Side member of a roller conveyor that brings cartons to a robot.

- Datum: the tops of the legs for height, one end of the bed for length. The bed is 2,630 mm long.
- Thirty rollers, 60 mm across, at 87 mm pitch, centred on the bed. Their tops are 95 mm above the legs, and their 12 mm sprung axles click into the side members.
- The two side members stand 440 mm apart, with nothing on the inside that could catch a carton.
- Legs: 60 mm square tubes, centred 320 and 2,120 mm from the end. They extend 28 mm outward from the side member's inner face, and are welded to it.
- Cartons up to 220 mm high must not slide off sideways.
- Load: 2.2 kN, spread along each side. 800 a year.

The member is a beam, a roller holder and a carton guide in one, so I fold it from 3 mm S235 sheet. The laser cuts all thirty axle holes before folding, which keeps their pitch.

The web is 140 mm high and ends 45 mm above the rollers, enough to guide a carton's lower edge. Both 35 mm flanges point outward. The inside stays smooth, and the lower flange rests on the legs, where it can be welded.

Between the legs, 1.8 m apart, the load gives 840 × 1.8² / 8 = 340 N m. The section modulus, with its rounded folds, is about 21,900 mm³, so the stress is only 16 MPa. The axle holes lie 65 mm up, close to the middle of the height, where bending stress is least.

They are 12.3 mm wide, so the 12 mm axles click in easily. The ends and flange edges are broken by 0.4 mm, since hands reach them.

The model, in build123d:

```python
"""Conveyor channel. Its web stands on y = 0, and its flanges point to +y. x = 0 is the middle of the bed, 1,315 mm from either end; z = 0 is the tops of the legs."""

import math
from typing import NamedTuple
from build123d import *

BREAK = 0.4  # chamfer on the cut edges that a hand meets
PITCH = {3: 0.5, 4: 0.7, 5: 0.8, 6: 1, 8: 1.25, 10: 1.5, 12: 1.75, 16: 2}
WAYS = {"+X": Vector(1, 0, 0), "-X": Vector(-1, 0, 0), "+Y": Vector(0, 1, 0), "-Y": Vector(0, -1, 0), "+Z": Vector(0, 0, 1), "-Z": Vector(0, 0, -1)}


class Holes(NamedTuple):
    """Like holes in one face. thread: the tapped depth; fit: reamed; tip: the drill's angle; fine: a pitch other than the coarse one."""
    way: str
    level: float
    spots: list
    d: float
    depth: float
    thread: float = 0
    fit: bool = False
    tip: float = 140
    fine: float = 0

    @property
    def pitch(self):
        return self.fine or PITCH[self.d]


def point(way, level, u=0, v=0):
    return Vector({"X": (level, u, v), "Y": (u, level, v), "Z": (u, v, level)}[way[1]])


def on(way, level, u=0, v=0, turn=0):
    """A place on a face: z looks that way, and x lies at the angle turn from u toward v."""
    return Plane(point(way, level, u, v), point(way, 0, *polar(1, turn)), WAYS[way]).location


def face_plane(way, level):
    plane = {"X": Plane.YZ, "Y": Plane.XZ, "Z": Plane.XY}[way[1]]
    return Plane(point(way, level), plane.x_dir, plane.z_dir)


def polar(radius, angle, centre=(0, 0)):
    return centre[0] + radius * math.cos(math.radians(angle)), centre[1] + radius * math.sin(math.radians(angle))


def bearing_to(a, b):
    return math.degrees(math.atan2(b[1] - a[1], b[0] - a[0]))


def grid(us, vs):
    return [(u, v) for u in us for v in vs]


def oblong(u0, u1, v0, v1, r):
    return [(u0 + r, v0 + r, r), (u1 - r, v0 + r, r), (u1 - r, v1 - r, r), (u0 + r, v1 - r, r)]


def grown(shape, by):
    return [(u, v, r + by) for u, v, r in shape]


def outline(shape):
    """The taut outline round discs (u, v, radius), listed counter-clockwise."""
    with BuildSketch(mode=Mode.PRIVATE) as sketch:
        if len(shape) == 1:
            with Locations(shape[0][:2]):
                Circle(shape[0][2])
        else:
            pairs = list(zip(shape, shape[1:] + shape[:1]))
            normals = [bearing_to(a, b) - math.degrees(math.acos((a[2] - b[2]) / math.dist(a[:2], b[:2]))) for a, b in pairs]
            with BuildLine():
                for (a, b), before, after in zip(pairs, normals[-1:] + normals, normals):
                    CenterArc(a[:2], a[2], before, (after - before) % 360)
                    Line(polar(a[2], after, a), polar(b[2], after, b))
            make_face()
    return sketch.sketch


def pad(way, level, shape, height, taper=0, mode=Mode.ADD):
    """Extrudes the outline from level along way, with draft if taper is given."""
    foot = face_plane(way, level) * outline(shape)
    less = height * math.tan(math.radians(taper))
    if not taper:
        extrude(foot, height, WAYS[way], mode=mode)
    elif len(shape) == 1:
        with Locations(on(way, level, *shape[0][:2])):
            Cone(shape[0][2], shape[0][2] - less, height, align=(Align.CENTER, Align.CENTER, Align.MIN), mode=mode)
    else:
        loft([foot, Pos(WAYS[way] * height) * (face_plane(way, level) * outline(grown(shape, -less)))], ruled=True, mode=mode)


def spun(points):
    """The solid of a profile (radius, z) about z."""
    with BuildPart(mode=Mode.PRIVATE) as part:
        with BuildSketch(Plane.XZ):
            with BuildLine():
                Polyline(*points, close=True)
            make_face()
        revolve(axis=Axis.Z)
    return part.part


def drill(*groups, frames=(Pos(),)):
    for g in groups:
        r = (g.d - g.pitch) / 2 if g.thread else g.d / 2
        thread = [(g.d / 2, -g.thread), (r, -g.thread)] if g.thread else []
        hole = spun([(0, 0), (g.d / 2, 0), *thread, (r, -g.depth), (0, -g.depth - r / math.tan(math.radians(g.tip / 2)))])
        with Locations(*[frame * on(g.way, g.level, *s) for frame in frames for s in g.spots]):
            add(hole, mode=Mode.SUBTRACT)


SHEET = 3
CONVEYOR_LENGTH = 2630
CHANNEL_H = 140
CHANNEL_FLANGE = 35
ROLLER_Z = 65
ROLLER_PITCH = 87
ROLLER_COUNT = 30
ROLLER_AXLE = 12
ROLLER_HOLE = ROLLER_AXLE + 0.3
ROLLERS_X = [(k - (ROLLER_COUNT - 1) / 2) * ROLLER_PITCH for k in range(ROLLER_COUNT)]

with BuildPart() as part:
    pad("+X", -CONVEYOR_LENGTH / 2, oblong(0, 2 * CHANNEL_FLANGE, 0, CHANNEL_H, 2 * SHEET), CONVEYOR_LENGTH)
    pad("+X", -CONVEYOR_LENGTH / 2, oblong(SHEET, 2 * CHANNEL_FLANGE, SHEET, CHANNEL_H - SHEET, SHEET), CONVEYOR_LENGTH, mode=Mode.SUBTRACT)
    split(bisect_by=Plane.XZ.offset(-CHANNEL_FLANGE))
    cut_edges = (part.faces().filter_by(Axis.X) + part.faces().group_by(Axis.Y)[-1]).edges()
    chamfer(cut_edges.filter_by(lambda e: e.length > SHEET + 1), BREAK)
    drill(Holes("-Y", 0, grid(ROLLERS_X, [ROLLER_Z]), ROLLER_HOLE, SHEET + 1))

result = part.part
```
